We need the insulation between one side of a stator coil and the iron, and between that coil and its neighbour. The motor runs from a 200 V class amplifier, and the copper reaches about 133 °C.

Datum: motor axis, x along the tooth's centre, one end of the 96 mm iron. From its mouth at y = 14.5 the slot's wall follows the tooth's tip along x = 60 to y = 7.5, then the flank to x = 74. It turns along x = 74 to y = 15.5, then slopes inward by 35° to y = 18.9. The slot's centreline is 15° from x; the next coil lies beyond it.

The wire leaves 0.27 mm at the flank and 0.29 mm to the centreline. Past each end of the iron, an insulator continues the flank for 2.75 mm; beyond that the neighbouring end turns lie close together. The slot closes only after winding.

Two go into each of 12 slots: 120,000 a year.

Sheet 0.25 mm thick is what the 0.27 mm beside the wire allows. I use polyester laminate of class F, good for 155 °C, cut on a steel-rule die and folded hot.

Four folds take it round the coil side: slope, floor, flank, a lip across the slot's mouth, and a flap along the centreline. The flap's crease stays open for winding and is closed afterwards. Each coil brings its own flap, so two sheets, 0.5 mm together, part neighbouring coils.

The body is 101 mm long, 2.5 mm past the iron at each end, where it lies against the end insulators. The flap is longer, 116 mm, and reaches 10 mm past each end to keep neighbouring end turns apart.

Inside corners are folded to 0.3 mm, so the first wire can lie close to them.

The part in OpenSCAD (millimetres):

```openscad
// Slot liner. It wraps the coil's side on the +y flank of the tooth on +x: ramp, floor, flank, a lip across the slot's mouth, and a flap that parts the phases.

$fn = 96;

SLOTS = 12;
SHEET_T = 0.5;
SHEETS = 192;
TOOTH_W = 15;
TOOTH_FROM = 60;
TOOTH_TO = 74;
// beside the coil the slot's floor slopes inward, so that the iron behind the slot's middle keeps its depth
RAMP_FROM_Y = 15.5;
RAMP_ANGLE = 35;
PAPER_T = 0.25;
PAPER_R = 0.3;
PAPER_FLOOR_Y = 18.7;
// the liner's flap between two coils
FLAP_FROM = 63;
FLAP_TO = 73.8;
FLAP_OVER = 10;
FLAP_GAP = 0.02;
COIL_OVER = 2.5;
STACK_L = SHEETS * SHEET_T;
half = 180 / SLOTS;
eps = 0.1;

function polar(r, degrees) = r * [cos(degrees), sin(degrees)];

function turned_by(point, degrees) =
    let (c = cos(degrees), s = sin(degrees))
    [point[0] * c - point[1] * s, point[0] * s + point[1] * c];

function lean(height, degrees) = height * tan(degrees);

function xy(p) = [p[0], p[1]];
function unit(v) = v / norm(v);

// The arc of radius r that rounds corner p between its neighbours.
function corner_arc(before, p, after, r) =
    let (
        a = unit(before - p),
        b = unit(after - p),
        h = acos(a * b) / 2,
        centre = p + unit(a + b) * r / sin(h),
        from = p + a * r / tan(h) - centre,
        start = atan2(from[1], from[0]),
        sweep = (180 - 2 * h) * sign(cross(-a, b)),
        steps = ceil($fn * abs(sweep) / 360)
    )
    [for (i = [0 : steps]) centre + polar(r, start + sweep * i / steps)];

// A closed outline through points [x, y]; a third number rounds that corner.
function outline(points) =
    let (n = len(points))
    [for (i = [0 : n - 1])
        let (p = points[i])
        each len(p) > 2
            ? corner_arc(xy(points[(i + n - 1) % n]), xy(p), xy(points[(i + 1) % n]), p[2])
            : [p]];

// The sloping part of the slot's floor at y, or the point t over it.
function on_ramp(y, t = 0) =
    [TOOTH_TO - lean(y - RAMP_FROM_Y, RAMP_ANGLE), y] - polar(t, RAMP_ANGLE);

// Where the liner's lip meets its flap, t under the outer face.
function flap_corner(t) =
    [TOOTH_FROM + t, lean(TOOTH_FROM + t, half) - (FLAP_GAP + t) / cos(half)];

// One face of the paper, t under the outer face, with corners of radius r.
function paper_face(t, r) = [
    turned_by([FLAP_TO, -FLAP_GAP - t], half),
    [each flap_corner(t), r],
    [TOOTH_FROM + t, TOOTH_W / 2 + t, r],
    [TOOTH_TO - t, TOOTH_W / 2 + t, r],
    [TOOTH_TO - t, RAMP_FROM_Y - lean(t, RAMP_ANGLE / 2), r],
    on_ramp(PAPER_FLOOR_Y, t)
];

outside = paper_face(0, PAPER_R + PAPER_T);
inside = paper_face(PAPER_T, PAPER_R);

module profile() {
    polygon(outline(concat(outside, [for (i = [len(inside) - 1 : -1 : 0]) inside[i]])));
}

module liner() {
    intersection() {
        translate([0, 0, -FLAP_OVER])
            linear_extrude(STACK_L + 2 * FLAP_OVER)
                profile();
        union() {
            // the whole wrap ends just past the stack
            translate([TOOTH_FROM - eps, 0, -COIL_OVER])
                cube([TOOTH_TO - TOOTH_FROM + 2 * eps, 2 * TOOTH_W, STACK_L + 2 * COIL_OVER]);
            // the flap goes on between the end turns
            rotate([0, 0, half])
                translate([FLAP_FROM, -FLAP_GAP - PAPER_T - eps, -FLAP_OVER - eps])
                    cube([FLAP_TO - FLAP_FROM + eps, PAPER_T + 2 * eps, STACK_L + 2 * FLAP_OVER + 2 * eps]);
        }
    }
}

liner();
```
